Gamers need somewhere to hang a headset. Yours goes under the front end of a desk's side rail, 10,000 a year.

Datum: the front one of two M6 threads in the rail's underside; the other is 16 mm behind it. Each has a 13 mm flange, standing 1.5 mm below the rail, on which the part rests. The rail ends 19 mm ahead of the datum, with a plug 2.5 mm thick on its end. The desk top's underside is 30 mm above the rail's, and its front edge is 94 mm ahead of the datum.

The headband is up to 45 mm wide and 35 mm thick, and must go on and off from the front without sliding off by itself. The headset weighs up to 1 kg; someone may also tug down on the middle of the headband with 50 N. Don't reach more than 40 mm past the top's edge.

A bent strip needs no welding: S235, 20 x 3 mm, blanked, pierced and bent three times.

From the tab it drops about 28 mm at 60°, just ahead of the rail's end. It then runs level for 60 mm, which leaves about 55 mm of flat between the bends for a 45 mm band. The last 18 mm rises at 45° and keeps the band on. About 47 mm stays open between the tip and the height of the desk top's underside, so a 35 mm band passes. The tip ends 24 mm past the top's edge.

A tug at mid-seat acts 74 mm from the front bolt, and the headset adds its own 10 N. At the 6.6 mm hole, ignoring the bolt's head, that is 60 N x 74 mm / 20.1 mm³ = 221 MPa, below the 235 MPa yield. At the far end, toward which a narrow band can slide, it would be 310 MPa, over yield. But an M6 button head, 10.5 mm wide, takes the load 5 mm ahead of the bolt's axis, and the bending fades from there to the rear bolt, 21 mm behind. That leaves 60 N x 99 mm / 30 mm³ = 198 MPa at the head's edge, where the strip is whole, and 60 N x 99 mm x 16/21 / 20.1 mm³ = 225 MPa at the hole, both below yield. The tip is rounded to 9 mm where hands meet it, and has a 4 mm hole.

The part in FreeCAD (millimetres):

```python
"""Hook. x points forward and z up; the front thread's axis is at x = 256, y = 0, and the rail's underside at z = 4.5."""

from math import cos, radians, sin, tan

import FreeCAD as App
import Part
from FreeCAD import Vector

CLEAR = {6: 6.6, 8: 9}  # ISO 273 medium holes
PLATE_T, PLATE_R, BEND_R = 3, 3, 3
TAB_X = 230
TAB_BOLTS_X = (256, 240)
HOOK_W, HOOK_TIP_R, HOOK_HOLE, HOOK_HOLE_AT = 20, 9, 4, 7
HOOK_RUNS = ((54, 0), (32, -60), (60, 0), (18, 45))  # length and slope of tab, drop, seat and tip


def heading(slope):
    return Vector(cos(radians(slope)), 0, sin(radians(slope)))


def normal(slope):
    return Vector(-sin(radians(slope)), 0, cos(radians(slope)))


def strap_corners(start, runs):
    corners = [Vector(start, 0, PLATE_T / 2)]
    for length, slope in runs:
        corners.append(corners[-1] + heading(slope) * length)
    return corners


def strap_side(start, runs, radius, offset):
    """Edges of the strap's centre line, moved by offset along its normal."""
    corners = strap_corners(start, runs)
    edges = []
    point = corners[0] + normal(runs[0][1]) * offset
    for corner, (_, slope), (_, next_slope) in zip(corners[1:], runs, runs[1:]):
        half_turn = radians(abs(next_slope - slope)) / 2
        setback = radius * tan(half_turn)
        inset = radius / cos(half_turn) - radius
        if next_slope < slope:
            inset = -inset
        bend_start = corner - heading(slope) * setback + normal(slope) * offset
        bend_mid = corner + normal((slope + next_slope) / 2) * (inset + offset)
        bend_end = corner + heading(next_slope) * setback + normal(next_slope) * offset
        edges.append(Part.LineSegment(point, bend_start).toShape())
        edges.append(Part.Arc(bend_start, bend_mid, bend_end).toShape())
        point = bend_end
    end = corners[-1] + normal(runs[-1][1]) * offset
    edges.append(Part.LineSegment(point, end).toShape())
    return edges


def end_edges(solid, end):
    """The two edges across the thickness at an end of the strap."""
    return [
        edge
        for edge in solid.Edges
        if abs(edge.CenterOfMass.distanceToPoint(end) - HOOK_W / 2) < 1e-4
    ]


corners = strap_corners(TAB_X, HOOK_RUNS)
tab_end, tip = corners[0], corners[-1]
tab_normal, tip_normal = normal(HOOK_RUNS[0][1]), normal(HOOK_RUNS[-1][1])
half_t = PLATE_T / 2

top = strap_side(TAB_X, HOOK_RUNS, BEND_R + half_t, half_t)
bottom = strap_side(TAB_X, HOOK_RUNS, BEND_R + half_t, -half_t)
tip_edge = Part.LineSegment(tip + tip_normal * half_t, tip - tip_normal * half_t).toShape()
tab_edge = Part.LineSegment(
    tab_end - tab_normal * half_t, tab_end + tab_normal * half_t
).toShape()

profile = Part.Face(Part.Wire(top + [tip_edge] + bottom[::-1] + [tab_edge]))
strap = profile.translated(Vector(0, -HOOK_W / 2, 0)).extrude(Vector(0, HOOK_W, 0))
strap = strap.makeFillet(PLATE_R, end_edges(strap, tab_end))
strap = strap.makeFillet(HOOK_TIP_R, end_edges(strap, tip))

tab_holes = [Part.makeCylinder(CLEAR[6] / 2, PLATE_T, Vector(x, 0, 0)) for x in TAB_BOLTS_X]

hole_at = tip - heading(HOOK_RUNS[-1][1]) * HOOK_HOLE_AT
tip_hole = Part.makeCylinder(
    HOOK_HOLE / 2, 2 * PLATE_T, hole_at - tip_normal * PLATE_T, tip_normal
)

result = strap.cut(tab_holes + [tip_hole])
Part.show(result)
```
